A camera housing on a robot's mast has a folded steel roof, open at both ends and below. Its rear end needs a wall, which also has to hold the housing down on its base plate.

Heights count from the base plate's underside.
1. Inside, the roof is 109 mm wide and 108.5 mm high. Its upper corners are cut off at 45 degrees by 25 mm.
2. The wall is welded in flush with the roof's rear edge.
3. The base plate is 3 mm thick and ends at the same edge. It has two 4.5 mm holes, 50 mm apart and 15 mm in from that edge.
4. M4 screws come up through these holes, with no access from inside.
5. The housing weighs about 1 kg and is shaken with up to 5 g, shared by four screws.
6. Spray is constant. 100 a year.

One piece of 1.52 mm steel makes both the wall and its fixing. The wall follows the inside of the roof with 0.03 mm to spare, close enough for a corner weld.

At its foot, a tab 80 mm wide folds forward and lies on the base plate. It reaches 23 mm in, so 8 mm of metal stays beyond the screws' centres. Two 5.4 mm holes take M4 clinch nuts, because nobody can hold a loose nut inside. Shaken up and down, each screw carries only about 12 N. Shaken sideways, the housing also tips: 49 N act about 60 mm up, against screws 50 mm apart, and pull on two of them with about 30 N each. That is still little for an M4.

Slots 2 mm wide at the ends of the bend let the tab fold without tearing the wall. The blank is laser cut, folded and tumbled. It is coated after welding, together with the roof.

The model, in FreeCAD:

```python
"""Hood back."""

import math
import FreeCAD as App
import Part
from FreeCAD import Vector


def corners(length, width, z=0):
    return [Vector(i * length / 2, j * width / 2, z) for i in SIDES for j in SIDES]


def heading(degrees):
    return math.cos(math.radians(degrees)), math.sin(math.radians(degrees))


SIDES = (-1, 1)  # left, right
SKIN = 1.52
SHEET = 3.04
SEAM = 0.03  # gap between the wall's edge and the roof, for the weld
HOOD_L, HOOD_W, HOOD_H, HOOD_CHAMFER, HOOD_SCREWS = 142, 112, 110, 26, (112, 50)


def fold(a, b, out, normal, t, length):
    """A bend along the edge a to b of a sheet's outer face, away from its normal, and a flat of this length after it."""
    centre = a - normal * (2 * t)

    def arc(radius):
        points = []
        for angle in (0, 45, 90):
            c, s = heading(angle)
            points.append(centre + out * (radius * c) + normal * (radius * s))
        return points

    outer, inner = arc(2 * t), arc(t)
    flat = normal * -length
    section = Part.Wire([
        Part.Arc(*outer).toShape(),
        Part.makeLine(outer[2], inner[2]),
        Part.Arc(*inner[::-1]).toShape(),
        Part.makeLine(inner[0], inner[0] + flat),
        Part.makeLine(inner[0] + flat, outer[0] + flat),
        Part.makeLine(outer[0] + flat, outer[0]),
    ])
    return Part.Face(section).extrude(b - a)


def hood_line(inset, low):
    half, top, cut = HOOD_W / 2 - inset, HOOD_H - inset, HOOD_CHAMFER - inset * (2 - math.sqrt(2))
    return [(half, low), (half, top - cut), (half - cut, top), (cut - half, top), (-half, top - cut), (-half, low)]


root, x = SHEET + 2 * SKIN, HOOD_L / 2
line = hood_line(SKIN + SEAM, SHEET)
notch = [(-42, SHEET), (-42, root + 1), (-40, root + 1), (-40, root)]
points = [Vector(x, y, z) for y, z in line + notch + [(-y, z) for y, z in notch[::-1]]]
end = Part.Face(Part.makePolygon(points + points[:1])).extrude(Vector(-SKIN, 0, 0))

# round the four upper corners of the wall
end = end.makeFillet(SKIN, [e for e in end.Edges if e.BoundBox.XLength > SKIN / 2 and e.CenterOfMass.z > HOOD_H / 2])

end = end.fuse(fold(Vector(x, -40, root), Vector(x, 40, root), Vector(0, 0, -1), Vector(1, 0, 0), SKIN, 20)).removeSplitter()

# clinch nuts M4
for p in corners(*HOOD_SCREWS, SHEET - 3)[2:]:
    end = end.cut(Part.makeCylinder(5.4 / 2, 6, p))

result = end
Part.show(result)
```
